Every robot needs a plate on the front of its elbow for its ratings and serial number. Marking is done later and isn't your task; give us a good blank.

The plate sits on a flat milled pad, about 144 mm wide and 74 mm high at its narrower end, on a painted aluminium casting. The metal behind the pad is thick enough for short M4 threads.

The robot is rented out, so the plate meets coolant mist, wiping and scraping gloves for years. It must stay legible and firmly fixed, and its edges mustn't catch a hand. Nothing else comes near it. 200 a year.

Aluminium suits the casting behind it and doesn't rust in coolant mist. The blank is laser-cut from 2 mm 6061 sheet, tumbled to take the sharpness off its edges, and left bare for the marking.

At 140 × 72 mm it nearly fills the pad and leaves a small border, so no edge overhangs where a glove could lift it. The corners have a 4 mm radius.

Two M4 screws are enough for a flat plate that carries nothing. Their 4.5 mm holes lie on the centreline, 62 mm to each side of the middle. This leaves nearly 6 mm of metal outside each hole, and an unbroken field more than 110 mm wide between the screw heads for the marking. Screws also let a damaged plate be replaced without scraping glue off the paint.

The part in FreeCAD (millimetres):

```python
"""Rating plate."""

import FreeCAD as App
import Part
from FreeCAD import Vector

CLEARANCE = {3: 3.4, 4: 4.5, 5: 5.5, 6: 6.6, 8: 9, 10: 11, 12: 13.5, 16: 16.5, 20: 22}

BADGE = (140, 72, 2)
BADGE_SCREWS = [(62, 0), (-62, 0)]

length, width, thickness = BADGE

plate = Part.makeBox(length, width, thickness, Vector(-length / 2, -width / 2, 0))
corners = [
    e for e in plate.Edges
    if e.BoundBox.ZLength > thickness / 2
]
plate = plate.makeFillet(4, corners)

screws = [
    Part.makeCylinder(CLEARANCE[4] / 2, thickness + 2, Vector(x, y, -1))
    for x, y in BADGE_SCREWS
]

result = plate.cut(screws)
Part.show(result)
```
